A servo motor turns a robot on its fixed base through this pinion. The shaft is 14 mm in diameter, with a 5 mm key standing 2 mm proud and an M5 thread in its end; it projects 14 mm beyond its shoulder, the datum. The mating gear has 74 teeth of module 1.5, 20°, at 70.5 mm centres, and occupies 2 to 14 mm from the shoulder. Motor and pinion are lowered together through a 36 mm hole, and another part lies 24 mm from the shoulder. Torque peaks at 13 N m and reverses often, at speeds up to 3,500 rpm in grease. The maker builds 300 robots a year, with one pinion in each.

Centres of 70.5 mm leave 20 teeth, which 20° hobbing cuts without undercut. The tip diameter is 33 mm, so the pinion passes the 36 mm hole with 1.5 mm all round. Peak tooth force is 13 / 0.015 = 870 N, or about 150 MPa at the tooth root over the gear's 12 mm. The small wheel meets each tooth most often, so it is 16MnCr5, case hardened and ground.

I make it 15 mm long. It overlaps the gear on both sides and stands 1 mm past the shaft's end, so a cap under the M5 screw clamps the pinion against the shoulder and not the shaft. Cap and screw head take 8 of the 9 mm left before the next part. The bore is 14 mm H7. The keyway is broached 2.3 mm deep under a tooth, which leaves about 3.5 mm of steel between its corners and the root circle.

The part in CadQuery (millimetres):

```python
"""J1 pinion."""

import math
import cadquery as cq

LEAD_IN = 0.5
J1_MOTOR_SHAFT = 14
J1_MOTOR_KEY = 5
MODULE = 1.5
PINION_TEETH = 20
BACKLASH = 0.08
PINION_W = 15
KEYWAY = 2.3


def polar(radius, angle):
    return radius * math.cos(math.radians(angle)), radius * math.sin(math.radians(angle))


def spur_outline(teeth):
    """Involute teeth of 20 degrees, the first on the x axis."""
    pitch_r = MODULE * teeth / 2
    base_r, root_r, tip_r = pitch_r * math.cos(math.radians(20)), pitch_r - 1.25 * MODULE, pitch_r + MODULE

    def involute(r):
        a = math.acos(min(base_r / r, 1))
        return math.tan(a) - a

    def half(r):
        return math.degrees((math.pi * MODULE - 2 * BACKLASH) / (4 * pitch_r) + involute(pitch_r) - involute(r))

    def at(point, side, k):
        return polar(point[0], 360 * k / teeth + side * point[1])

    start = max(base_r, root_r + 0.45)
    flank = [(r, half(r)) for r in (start, (start + tip_r) / 2, tip_r)]
    foot = (root_r, half(start) + math.degrees(0.3 / root_r))
    outline = cq.Workplane("XY").moveTo(*at(foot, -1, 0))
    for k in range(teeth):
        outline = (
            outline.lineTo(*at(flank[0], -1, k))
            .threePointArc(at(flank[1], -1, k), at(flank[2], -1, k))
            .lineTo(*at(flank[2], 1, k))
            .threePointArc(at(flank[1], 1, k), at(flank[0], 1, k))
            .lineTo(*at(foot, 1, k))
            .lineTo(*at(foot, -1, k + 1))
        )
    return outline.close()


keyway = cq.Workplane("XY").box(
    J1_MOTOR_SHAFT / 2 + KEYWAY, J1_MOTOR_KEY, PINION_W, centered=(False, True, False)
)

pinion = (
    spur_outline(PINION_TEETH)
    .extrude(PINION_W)
    .faces("<Z")
    .workplane(origin=(0, 0, 0))
    .cskHole(J1_MOTOR_SHAFT, J1_MOTOR_SHAFT + 2 * LEAD_IN, 90)
    .cut(keyway)
)

result = pinion
```
